- The four walls of a box on top of a camera lift. The box holds electronics and carries a pan-tilt head.
- Datum: the upper face of the box's floor plate, at its centre.
- Floor and lid are plates of 164 × 124 mm with corners of radius 6. The lid's underside is 146 mm above the datum. Each plate has four countersunk M4 screws at 151 × 111 mm.
- The electronics reach 76 mm to either side of the centre.
- The walls carry the lid with a head of up to 4 kg, and pass on 2 N m of pan torque.
- Up to 12 W of heat must leave through the back, without a fan.
- Indoor air, IP20, in view at eye level. The lid comes off for service.
- 100 a year.

Walls, screw posts and vents are wanted in one light piece, a hundred times a year. Printing it in PA12 powder needs no tool, and paint matches it to its neighbours.

The outside follows the plates. Walls of 2.5 mm leave 79.5 mm to each side of the centre, 3.5 mm more than the electronics need. A 10 mm post stands in each corner on the plates' screw pattern and runs the full 146 mm, so the head's 40 N goes straight down four posts. Each post end has a 5 mm hole for a brass M4 insert, because the lid is opened again and threads cut in nylon would wear.

The back has two rows of thirteen upright slots, 6 mm wide, 45 mm high and 10 mm apart from centre to centre. One row starts 6 mm above the floor, and the other ends 6 mm under the lid, so warm air rises through the whole box. The slots are too narrow for a finger.

The heat sets their size. Each row opens 3400 mm², and with the air inside 20 K warmer than the room, the 89 mm between the rows' middles draws about 0.5 litres a second through them. That carries off about 12 W. Two groups of fifteen 4.5 mm holes, 100 mm apart, would open only 240 mm² each. They would carry off 0.9 W, and leave the rest to the plastic walls and the plates.

The model, in build123d:

```python
"""Block sleeve."""

from build123d import *

UP, DOWN, FRONT, REAR, LEFT, RIGHT = (Vector(v) for v in ((0, 0, 1), (0, 0, -1), (0, -1, 0), (0, 1, 0), (1, 0, 0), (-1, 0, 0)))
SIDES = (1, -1)
HANGING = (Align.CENTER, Align.CENTER, Align.MAX)
INSERT_LENGTH = 6  # brass heat-set inserts, for threads in printed pieces; their holes are 1 mm over the thread
BLOCK_Z, BLOCK_PLATE_T = 1428, 4
BLOCK = (164, 124)
BLOCK_TOP = 1582
BLOCK_WALL = 2.5
BLOCK_PORTS = (151, 111)
BLOCK_VENT = (6, 45)  # upright slots, too narrow for a finger; the two rows let 12 W out without a fan
BLOCK_VENTS = [(10 * i, z) for z in (28.5, 117.5) for i in range(-6, 7)]


def corners(span, centre=(0, 0)):
    return [(centre[0] + i * span[0] / 2, centre[1] + k * span[1] / 2) for i in SIDES for k in SIDES]


def seat(point, way):
    """A place on a face, with z pointing out of it: where a hole starts and a screw's head bears."""
    way = Vector(way).normalized()
    across = LEFT if abs(way.X) < 0.9 else REAR
    return Plane(Vector(point), x_dir=across - way * across.dot(way), z_dir=way).location


def seats(points, level, way=UP):
    """Seats on a face square to an axis; the points give the other two coordinates."""
    k = max(range(3), key=lambda i: abs(tuple(way)[i]))
    return [seat((*p[:k], level, *p[k:]), way) for p in points]


def both_ends(points, length):
    """Seats on both ends of a piece that stands on z = 0."""
    return seats(points, 0, DOWN) + seats(points, length)


def drill(places, d, depth):
    with Locations(*places):
        Cylinder(d / 2, depth, align=HANGING, mode=Mode.SUBTRACT)


def insert_hole(places, m):
    drill(places, m + 1, INSERT_LENGTH + m)


BLOCK_FLOOR = BLOCK_Z + BLOCK_PLATE_T
BLOCK_LID = BLOCK_TOP - BLOCK_PLATE_T
SLEEVE_LENGTH = BLOCK_LID - BLOCK_FLOOR
SLEEVE_INSERTS = both_ends(corners(BLOCK_PORTS), SLEEVE_LENGTH)


def block_section():
    with BuildSketch() as section:
        RectangleRounded(*BLOCK, 6)
        RectangleRounded(BLOCK[0] - 2 * BLOCK_WALL, BLOCK[1] - 2 * BLOCK_WALL, 6 - BLOCK_WALL, mode=Mode.SUBTRACT)
        with Locations(*corners(BLOCK_PORTS)):
            Circle(5)
        fillet(section.vertices().filter_by(lambda v: 1 < min(BLOCK[0] / 2 - abs(v.X), BLOCK[1] / 2 - abs(v.Y)) < BLOCK_WALL + 1e-4), 1)
    return section.face()


with BuildPart() as sleeve:
    extrude(block_section(), SLEEVE_LENGTH)
    insert_hole(SLEEVE_INSERTS, 4)
    with BuildSketch(Plane.XZ.offset(-BLOCK[1] / 2)):
        with Locations(*BLOCK_VENTS):
            SlotOverall(BLOCK_VENT[1], BLOCK_VENT[0], rotation=90)
    extrude(amount=BLOCK_WALL, mode=Mode.SUBTRACT)

result = sleeve.part
```
